- Joins a turbocharger's turbine to its compressor. Datum: the thrust face at the sleeve's turbine end; plus is towards the compressor.
- Turbine wheel, nickel alloy: Ø14 back face at −13, with a Ø9 socket 3.25 mm deep.
- Bearing sleeve: Ø9 bore, 27.94 long, fed with oil at +16. A thrust collar must sit at +28.
- Collar, Ø5 bore with a 0.5 mm chamfer at +28, +28 to +37.5; compressor wheel, Ø5 bore, to +66; then a nut, M4.5 x 0.75 left-hand, 4.5 high, at 4.5 N m.
- Housing: Ø17 bore from −9.5 to −4, holding a seal ring 1.5 wide and 0.9 thick; oil chamber from −4 to +1.
- 145,000 rpm, 175,000 for seconds; 2 N m; 200 N thrust.
- 20,000 a year.

The shaft must weld at one end and run hard in the middle. Steel 42CrMo4, turned from tempered bar, does both: the turbine end stays soft for welding, and the journals are then induction-hardened and ground. Between the two, the weld is tempered at 580 °C, because this steel turns brittle beside it.

A 9.02 mm spigot centres the wheel with a light press. The 16.7 mm hub gives the thrust face. It carries a groove that throws oil off inside the chamber, and beyond it a 1.6 mm groove for the seal ring.

Two journals of 8.97 mm leave 0.03 mm for oil, with an 8.5 mm waist between them where the oil arrives. Keeping the waist this thick stiffens the rotor against bending at speed. The shoulder at +28 stops the collar, so the nut never squeezes the sleeve.

The 4.99 mm stem sees 82 MPa of shear at 2 N m. A 0.5 mm radius eases its root. The nut's pull, about 5,000 N, puts roughly 440 MPa on the thread's stress area of 11.3 mm².

The part in CadQuery (millimetres):

```python
"""Shaft."""

import cadquery as cq

EDGE, SMALL_EDGE, LEAD_IN = 0.5, 0.25, 1
SPAN = 28
JOURNAL, WAIST_D = 9, 8.5  # stiff enough to keep the rotor's bending resonance above its speed limit
INNER_FILM = 0.03
LAND = 7
PIN_OFF = 2  # from the sleeve's middle to its oil feed, towards the compressor
HUB_D = 16.7
GROOVE_D = 14.6
GROOVE_W = 1.6
SEAL_AT = 5
SLINGER_D = 13
SLINGER_AT = 2
COLLAR_GROOVES = [(SEAL_AT, GROOVE_D), (SLINGER_AT, SLINGER_D)]  # height from the thrust face, root
SHAFT_GROOVES = [(-z - GROOVE_W, root) for z, root in COLLAR_GROOVES]
BACK_Z = 35.5
WELD_Z = 39.5
WELD_D = 14
WELD_NECK = 2
SPIGOT_D, SPIGOT_H, SPIGOT_GRIP = 9, 3, 0.02  # a light press fit centres the wheel for welding
STEM, STEM_PLAY, STEM_ROOT_R, RELIEF_W, RELIEF_H, RUN_OUT = 5, 0.01, 0.5, 0.9, 0.2, 1.5
JOURNAL_LEAD = 0.4  # leads the shaft into the sleeve
THREAD, PITCH = 4.5, 0.75
THREAD_L = 9  # left-hand, so that the wheel's drag tightens the nut
TIP_D, TIP_L, LENGTH = 3.2, 3, 129
SHIELD_GAP = 1  # between the turbine wheel and the pressed heat shield behind it
SHIELD_T = 0.5
SHIELD_AIR = 1
MID_Z = 30.5
SHIELD_Z = BACK_Z + SHIELD_GAP
HOUSING_Z = SHIELD_Z + SHIELD_T + SHIELD_AIR
SLEEVE_Z = MID_Z - PIN_OFF
THRUST_Z = HOUSING_Z + SLEEVE_Z - SPAN / 2
THREAD_TOP = LENGTH - TIP_L - THRUST_Z


def shaft_outline(stock=0):
    """The shaft's hub and its slender part as (radius, height from the thrust face), with stock on what is ground."""
    weld, seat = WELD_Z - THRUST_Z, THREAD_TOP - THREAD_L - RUN_OUT
    spigot, journal, stem = (SPIGOT_D + SPIGOT_GRIP) / 2, (JOURNAL - INNER_FILM) / 2 + stock, (STEM - STEM_PLAY) / 2 + stock
    hub = [(spigot - EDGE, weld - SPIGOT_H), (spigot, weld - SPIGOT_H + EDGE), (spigot, weld), (WELD_D / 2, weld),
           (WELD_D / 2, weld + WELD_NECK), (HUB_D / 2 + stock, weld + WELD_NECK + LEAD_IN), (HUB_D / 2 + stock, stock)]
    journals = [(journal, stock), (journal, LAND), (WAIST_D / 2, LAND + 2 * LEAD_IN), (WAIST_D / 2, SPAN - LAND - 2 * LEAD_IN),
                (journal, SPAN - LAND), (journal, SPAN - LEAD_IN), (journal - JOURNAL_LEAD, SPAN + stock)]
    end = [(stem, SPAN + stock), (stem, seat - LEAD_IN), (THREAD / 2, seat), (THREAD / 2, THREAD_TOP - PITCH), (TIP_D / 2, THREAD_TOP),
           (TIP_D / 2, THREAD_TOP + TIP_L - SMALL_EDGE), (TIP_D / 2 - SMALL_EDGE, THREAD_TOP + TIP_L)]
    return hub, journals, end


hub, journals, end = shaft_outline()
stem, stem_root = end[0]

shaft = (
    cq.Workplane("XZ")
    .polyline([(0, hub[0][1]), *hub, *journals, *end, (0, end[-1][1])])
    .close()
    .revolve(360, (0, 0, 0), (0, 1, 0))
    .edges(cq.selectors.BoxSelector(
        (-stem - 0.1, -stem - 0.1, stem_root - 0.1), (stem + 0.1, stem + 0.1, stem_root + 0.1), boundingbox=True))
    .fillet(STEM_ROOT_R)
)

grooves = (
    cq.Workplane("XZ")
    .pushPoints([(root / 2, z) for z, root in SHAFT_GROOVES])
    .rect(HUB_D, GROOVE_W, centered=False)
    .revolve(360, (0, 0, 0), (0, 1, 0))
)

# grinding relief
relief = (
    cq.Workplane("XZ")
    .moveTo(JOURNAL / 2 - RELIEF_H, 0)
    .rect(2 * RELIEF_H, RELIEF_W, centered=False)
    .revolve(360, (0, 0, 0), (0, 1, 0))
)

result = shaft.cut(grooves).cut(relief)
```
